A laser welding head hangs beside a robot's tool flange, and this piece is the arm between them. The flange is Ø63 mm with four M6 threads on a 50 mm circle and a pressed-in 6 mm pin (m6) 25 mm from its centre, on the head's side; the head comes with a plate 70 mm wide whose three M6 screws, 26 mm apart, reach 15 mm into the joint face, which must stand 126 mm from the flange's axis and lean 10° so that reflected light misses the fibre. Head and plate weigh 4.3 kg, centred about 0.2 m from the axis, and see 56 m/s² in an emergency stop. On the side away from the head only 40 mm from the axis is free as the flange turns 90° either way; 300 a year.

An emergency stop loads the plate with 4.3 × 56 = 240 N. At the nearer flange screws the lever is about 182 mm, and the 12 mm left under the recess, less two 11 mm counterbores, sees 240 × 182 / (48 × 12² / 6) = 38 N/mm². The 15 mm is needed anyway for M6 threads in the end face, which are 17 mm deep. Aluminium 6061-T6 flat bar keeps payload free.

A recess Ø63 × 3 mm centres the plate on the flange's rim, and a hole reamed to 6.05 mm fixes its angle. The m6 pin measures 6.004 to 6.012 mm and could jam in a plain 6 mm hole; in this one it has 0.04 to 0.05 mm of play. The four screw heads are sunk 7 mm into the far side.

The tail reaches 38 mm behind the axis. With square corners it would sweep √(35² + 38²) = 52 mm; with a 30 mm radius it stays within 39.4.

The bar is sawn aslant and milled from both sides, and the end's threads are tapped in a jig that follows the 10° lean.

CAD program (CadQuery, mm):

```python
"""Flange plate. Its end is cut aslant, so that the beam's reflection misses the fibre."""

import math
import cadquery as cq

M6_PITCH, M6_CLEAR, M6_COUNTERBORE = 1, 6.6, 11
LEAD = 0.5
PIN_SLIP = 0.05  # the flange's m6 pin slides into a hole that is reamed oversize

TOOL_FLANGE = 63
TOOL_BOLT_CIRCLE, TOOL_PIN = 50, 6
BRACKET_WIDE, BRACKET_THICK, BRACKET_TAIL, BRACKET_REACH, BRACKET_SEAT, HEAD_TILT = 70, 15, 38, 126, 3, 10
BRACKET_CORNER = 30  # of the tail, which has to turn within 40 mm of the flange's axis
HEAD_PLATE_THICK = 12
END_BOLT, END_BOLT_LENGTH = 6, 20
END_SPOTS = [(-26, 0), (0, 0), (26, 0)]

BRACKET_LOW = BRACKET_SEAT - BRACKET_THICK
BRACKET_SUNK = 7

# The tapped holes for screws that clamp a thickness of grip: two pitches deeper than the tips.
grip = HEAD_PLATE_THICK - BRACKET_SUNK
thread_depth = math.ceil(END_BOLT_LENGTH - grip + 2 * M6_PITCH)

tilt = math.radians(HEAD_TILT)
slant = BRACKET_THICK / 2 * math.tan(tilt)
BRACKET_END = cq.Plane(
    origin=(0, -BRACKET_REACH, BRACKET_SEAT - BRACKET_THICK / 2),
    xDir=(1, 0, 0),
    normal=(0, -math.cos(tilt), -math.sin(tilt)),
)

plate = (
    cq.Workplane("YZ")
    .polyline([
        (BRACKET_TAIL, BRACKET_LOW),
        (BRACKET_TAIL, BRACKET_SEAT),
        (-BRACKET_REACH - slant, BRACKET_SEAT),
        (-BRACKET_REACH + slant, BRACKET_LOW),
    ])
    .close()
    .extrude(BRACKET_WIDE / 2, both=True)
    .edges("|Z and >Y")
    .fillet(BRACKET_CORNER)
)

# An H7 bore with a lead-in.
plate = (
    plate.copyWorkplane(cq.Workplane("XY", origin=(0, 0, BRACKET_SEAT)))
    .circle(TOOL_FLANGE / 2)
    .cutBlind(-BRACKET_SEAT)
    .faces(">Z")
    .edges(cq.selectors.RadiusNthSelector(-1))
    .chamfer(LEAD)
)

plate = (
    plate.copyWorkplane(cq.Workplane("XY"))
    .pushPoints([(0, -25)])
    .hole(TOOL_PIN + PIN_SLIP)
)

plate = (
    plate.copyWorkplane(cq.Workplane(cq.Plane((0, 0, BRACKET_LOW), (1, 0, 0), (0, 0, -1))))
    .polarArray(TOOL_BOLT_CIRCLE / 2, 45, 360, 4)
    .cboreHole(M6_CLEAR, M6_COUNTERBORE, BRACKET_SUNK)
)

plate = (
    plate.copyWorkplane(cq.Workplane(BRACKET_END))
    .pushPoints(END_SPOTS)
    .hole(END_BOLT, thread_depth)
    .pushPoints(END_SPOTS)
    .hole(END_BOLT - M6_PITCH, thread_depth + 3 * M6_PITCH)
)

result = plate
```
